- Air actuator on the back of a rehabilitation glove's thumb; it curls the thumb under pressure and straightens it under vacuum.
- Datum: root end of its carrier, along the axis.
- Four closed rings of 12.2 mm bore, in silicone of 70 Shore A, hold it at 17.5-25, 36.5-44, 55.5-63 and 76-83.5 mm. It is drawn in through them while they are stretched. A root ring ends at 7.5 mm and a cap begins at 97.5 mm; their lips, of 9.4 mm bore, lie at 3.6-7.5 and 97.5-99.7 mm. Ring faces beside the first gap are dished 1.2 mm deep, the others at least 0.4 mm.
- Air inlet: 8.8 mm spigot, 3.6-6 mm. End plug: 8.8 mm spigot, 97.7-100.1 mm. Both are of HDPE, and their joints must be airtight.
- A flexible strip lies 9.8 mm below the axis; bending is about a line 10.9 mm below it.
- Bend: 110° shared by the last four gaps, about 130,000 times.
- Pressure: +120 to -80 kPa.
- The maker blows only polyethylene types, in moulds with no groove deeper than wide.
- 20,000 a year.

Each of the last four gaps bends 27.5°. At the crests, 20.2 mm from the bending line, the 14 mm gap opens by 9.7 mm to 23.7 mm. Four folds with crests of 18.6 mm and roots of 12.4 mm hold about 28 mm of wall, so the flanks never pull flat. The crests clear the strip by 0.5 mm.

It is blow moulded in one length, so the wall has no joint between its ends. The material is a soft LDPE type, an EVA copolymer, with a 0.4 mm wall that bends easily.

Folds 3.1 mm deep need a pitch of at least 3.1 mm under the groove rule. Four take 12.4 mm, so in the 10 mm gap the end folds nest in the dished rings.

Necks of 12.4 mm are gripped by the 12.2 mm rings. As the 18.6 mm crests are drawn through, they stretch the bores by 52% at most, which silicone bears. A groove in each neck, 3 mm wide and 10.4 mm across, keeps it round under vacuum. Both ends narrow to 9.6 mm outside and 8.8 mm inside, to be welded onto the spigots.

CAD program (build123d, mm):

```python
"""Thumb bellows."""

import math
from typing import NamedTuple
from build123d import *

RING_L = 7.5
SOCKET_L = 17
CAP_LIP = 2.2
TIP_PLUG_PLAY = 0.4  # how far the end neck runs on past the cap's lip
TIP_NECK_L = CAP_LIP + TIP_PLUG_PLAY
FINGER_NOSE = (13.4, 11.4, 0)
THUMB_NOSE = (12, 11.6, 5)
SHORT, MEDIUM, WIDE, LONG = 10, 11.5, 13, 14  # sections between the rings
FOLDS, CREST_D, VALLEY_D, CREST_R, VALLEY_R = 4, 18.6, 12.4, 0.25, 0.3  # sharp V folds; the necks under the rings have the valleys' diameter
LEAST_PITCH = (CREST_D - VALLEY_D) / 2
BELLOWS_WALL, CREST_FILL = 0.4, 0.75  # the two flanks run together in each crest
NECK_GROOVE_D, NECK_GROOVE_W = 10.4, 3  # a groove keeps each neck round under vacuum
END_D = 9.6
ROOT_LIP = 3.9


class Digit(NamedTuple):
    root: tuple  # the root end of the bellows' axis, in plan
    heading: float  # to the left of +y
    roll: float  # about its own length, where it lies on the side of the hand
    holder: float  # length of the root socket or ring
    sections: tuple
    nose: tuple
    curl: float  # degrees, shared by all sections but the first: each has 28 of wall, and the back of a full curl takes 20 to 25
    mid_curl: float  # from the root to the middle of its curl
    free: float  # from the root to where its cloth curls with it
    past: float  # how far the cloth runs past the cap


LONG_FINGER = (SOCKET_L, (LONG, MEDIUM, SHORT, SHORT, MEDIUM, LONG, LONG), FINGER_NOSE, 180, 98, 102)
DIGITS = {
    "thumb": Digit((68.5, 60.5), -29.5, 40, RING_L, (SHORT, MEDIUM, MEDIUM, WIDE, LONG), THUMB_NOSE, 110, 64, 71.5, -2),
    "index": Digit((34.5, 75), -3.5, 0, *LONG_FINGER, 3),
    "middle": Digit((16.5, 93), 6, 0, *LONG_FINGER, 0),
    "ring": Digit((-3, 82.5), 14, 0, *LONG_FINGER, 0),
    "little": Digit((-26, 74.5), 24, -25, RING_L, (LONG, SHORT, SHORT, SHORT, MEDIUM, LONG), FINGER_NOSE, 160, 70, 75, 2.5),
}


def starts(name):
    """Where each section of a digit begins."""
    d = DIGITS[name]
    return [d.holder + sum(d.sections[:k]) + k * RING_L for k in range(len(d.sections))]


def ends(name):
    """Where each section ends: at a ring, and the last at the cap."""
    return [start + length for start, length in zip(starts(name), DIGITS[name].sections)]


def turned_round(circles):
    """A round body about x, whose outline runs clockwise round circles (x, y, radius): hollow where the radius is negative, and sharp where it is 0."""
    flanks = []
    for (x0, y0, r0), (x1, y1, r1) in zip(circles, circles[1:] + circles[:1]):
        run = Vector(x1 - x0, y1 - y0)
        side = run.normalized().rotate(Axis.Z, math.degrees(math.acos((r0 - r1) / run.length)))
        flanks.append(Edge.make_line(Vector(x0, y0) + side * r0, Vector(x1, y1) + side * r1))
    turns = [Edge.make_tangent_arc(before @ 1, before % 1, after @ 0) for before, after, (_, _, r) in zip(flanks, flanks[1:], circles[1:]) if r]
    with BuildPart() as body:
        with BuildSketch():
            make_face(flanks + turns)
        revolve(axis=Axis.X)
    return body.part


def crests(name):
    """Where the folds of each section stand, and their pitch."""
    for start, end in zip(starts(name), ends(name)):
        pitch = max((end - start) / FOLDS, LEAST_PITCH)
        yield [(start + end) / 2 + (k - (FOLDS - 1) / 2) * pitch for k in range(FOLDS)], pitch


def bellows_folds(name, inside=False):
    """The outside or the inside of a bellows as circles, from root to tip."""
    wall, fill, tip = (BELLOWS_WALL, CREST_FILL, 0) if inside else (0, 0, CREST_R)
    valley = lambda x, d=VALLEY_D: (x, d / 2 + VALLEY_R, -VALLEY_R - wall)
    crest = lambda x: (x, CREST_D / 2 - fill - tip, tip)
    shoulder = lambda x: (x, VALLEY_D / 2 - BELLOWS_WALL, BELLOWS_WALL - wall)
    circles, cap = [], ends(name)[-1]
    for start, (row, pitch) in zip(starts(name), crests(name)):
        neck = start - RING_L / 2
        groove = [shoulder(neck - NECK_GROOVE_W / 2), valley(neck, NECK_GROOVE_D), shoulder(neck + NECK_GROOVE_W / 2)]
        circles += [*groove, valley(row[0] - pitch / 2)] if circles else [valley(row[0] - pitch / 2, END_D)]
        circles += [circle for x in row for circle in (crest(x), valley(x + pitch / 2))]
    return [(DIGITS[name].holder - ROOT_LIP, END_D / 2 - wall, 0), *circles[:-1], valley(cap, END_D), (cap + TIP_NECK_L, END_D / 2 - wall, 0)]


name = "thumb"

result = turned_round([*bellows_folds(name), *((x, y, -r) for x, y, r in bellows_folds(name, True)[::-1])])
```
